A safety hook that keeps a shear's blade beam up needs a carrier on the outside of the right upright, 300 a year, able to take 4,700 N straight down on the hook's pivot. With the upright's outer face as zero and the middle of its 60 mm slot as centre line, the pivot lies on the centre line and the hook swings 21 to 29 mm out, on a shoulder screw with an M12 thread 18 long. The only steel to fix it to is the rear post, 30 to 80 mm behind the centre line; the beam's slider passes in the slot flush with the face and can float out 0.5; a link eye rises to 50 mm below the pivot; and a spring pin of 8 x 24 must stand 10 mm proud, 40 behind the pivot and level with it.

The pivot hangs over an open slot, so the carrier is a short cantilever from the rear post. I cut it from 20 mm S235 plate by laser, 36 mm high and rounded about the pivot. It reaches 70 mm back, which leaves 40 mm lying on the post and 10 of the post's width free for the weld.

Over the slot its back is milled away by 3 mm, so at the end of its float the slider passes the plate by 2.5 mm and the shoulder screw's tip by 1.5. The section left there is 17 x 36, and at the post's edge it bends with 4,700 x 30 / (17 x 36² / 6) = 38 N/mm2.

The pivot's M12 thread goes through those 17 mm. The pin's hole is blind, 14 mm deep, so the pin seats on a fixed depth and stands 10 proud. Both holes are drilled in a jig after welding, because they place the hook relative to the beam.

The part in OpenSCAD (millimetres):

```openscad
// Lock lug. Lies on the rear post, x = 0, and reaches over the slot, clear of the slider. The origin is on the hook's pivot.

$fn = 96;
eps = 0.01;

LAND = 5;  // left beside a joint for its fillet weld
POST_Y = 80;
SLOT_Y = 30;
LOCK_LUG_W = 36;
LOCK_LUG_T = 20;
LOCK_GAP = 3;
LOCK_PIN_Y = 40;
LOCK_PIN_D = 8;
LOCK_PIN_IN = 14;
SHOULDER_THREAD = 12;  // ISO 7379, M12

function drill_point(d) = d / 2 / tan(59);

module profile() {
    difference() {
        union() {
            circle(d = LOCK_LUG_W);
            translate([0, -LOCK_LUG_W / 2])
                square([POST_Y - 2 * LAND, LOCK_LUG_W]);
        }
        circle(d = SHOULDER_THREAD);
    }
}

// Drilled down from z = 0, depth to the shoulder of the point
module drilled_hole(d, depth) {
    rotate_extrude()
        polygon([
            [0, -depth - drill_point(d)],
            [d / 2, -depth],
            [d / 2, eps],
            [0, eps]
        ]);
}

difference() {
    rotate([90, 0, 90])
        linear_extrude(LOCK_LUG_T)
            profile();
    cube([2 * LOCK_GAP, 2 * SLOT_Y, 2 * LOCK_LUG_W], center = true);
    translate([LOCK_LUG_T, LOCK_PIN_Y, 0])
        rotate([0, 90, 0])
            drilled_hole(LOCK_PIN_D, LOCK_PIN_IN);
}
```
